A tray slides out through the side of a cabinet, and this border frames its face and finishes the opening. All heights count down from the top of the side. The opening in the 0.8 mm side skin is 338 mm long, 57 mm deep and open at the top, with raw edges. The tray's face, 334 x 50 mm, starts 3 mm down, is centred in the opening and stands 1 mm proud of the skin; it should lie flush with the border, with 2 mm gaps. An inner wall stands 19 mm inside the skin's outer surface. Hands push on the skin here with up to 100 N, and it must not give way. Splashes and disinfectant are normal. 600 a year are wanted.

The border has to hide raw edges, and it can also prop the weakened skin. One piece of 1 mm steel does both: laser cut, folded, tacked to the skin and powder coated with the body.

Lying on the skin, the sheet stands 1 mm proud, which makes it flush with the tray's face. It covers the skin for 6 mm at each end and down to 61 mm, 4 mm past the lower edge of the opening.

Along the bottom the sheet folds inward as a sill, 55 mm down, which leaves the 2 mm gap under the face. The sill runs in to the inner wall, so a hand that pushes on the skin pushes on the wall. It is 336 mm long, 1 mm short of the opening at each end, to leave the fold free.

The model, in OpenSCAD:

```openscad
// Surround.

$fn = 96;

SHEET = 1;
GAP = 3;
WALL = 20;
FACE_L = 334;
FACE_H = 50;
FACE_GAP = 2;
BORDER = 6;
NOTCH_L = FACE_L + 2 * FACE_GAP;
NOTCH_H = GAP + FACE_H + FACE_GAP;

// points of an arc about c, from angle a to angle b
function arc(c, r, a, b, n = $fn / 4) =
    [for (i = [0:n]) let (t = a + (b - a) * i / n) c + r * [cos(t), sin(t)]];

module surround() {
    rotate([90, 0, 0])
        linear_extrude(SHEET)
            polygon([
                [-NOTCH_L / 2 - BORDER, 0],
                [-NOTCH_L / 2 - BORDER, -NOTCH_H - BORDER],
                [NOTCH_L / 2 + BORDER, -NOTCH_H - BORDER],
                [NOTCH_L / 2 + BORDER, 0],
                [NOTCH_L / 2, 0],
                [NOTCH_L / 2, -NOTCH_H - 2 * SHEET],
                [-NOTCH_L / 2, -NOTCH_H - 2 * SHEET],
                [-NOTCH_L / 2, 0],
            ]);
}

module sill() {
    // the inner and outer bend share one centre
    bend = [SHEET, -NOTCH_H - 2 * SHEET];

    rotate([90, 0, 90])
        linear_extrude(NOTCH_L - 2 * SHEET, center = true)
            polygon(concat(
                [[WALL - SHEET, -NOTCH_H]],
                arc(bend, 2 * SHEET, 90, 180),
                [[-SHEET, -NOTCH_H - BORDER], [0, -NOTCH_H - BORDER]],
                arc(bend, SHEET, 180, 90),
                [[WALL - SHEET, -NOTCH_H - SHEET]]
            ));
}

union() {
    surround();
    sill();
}
```
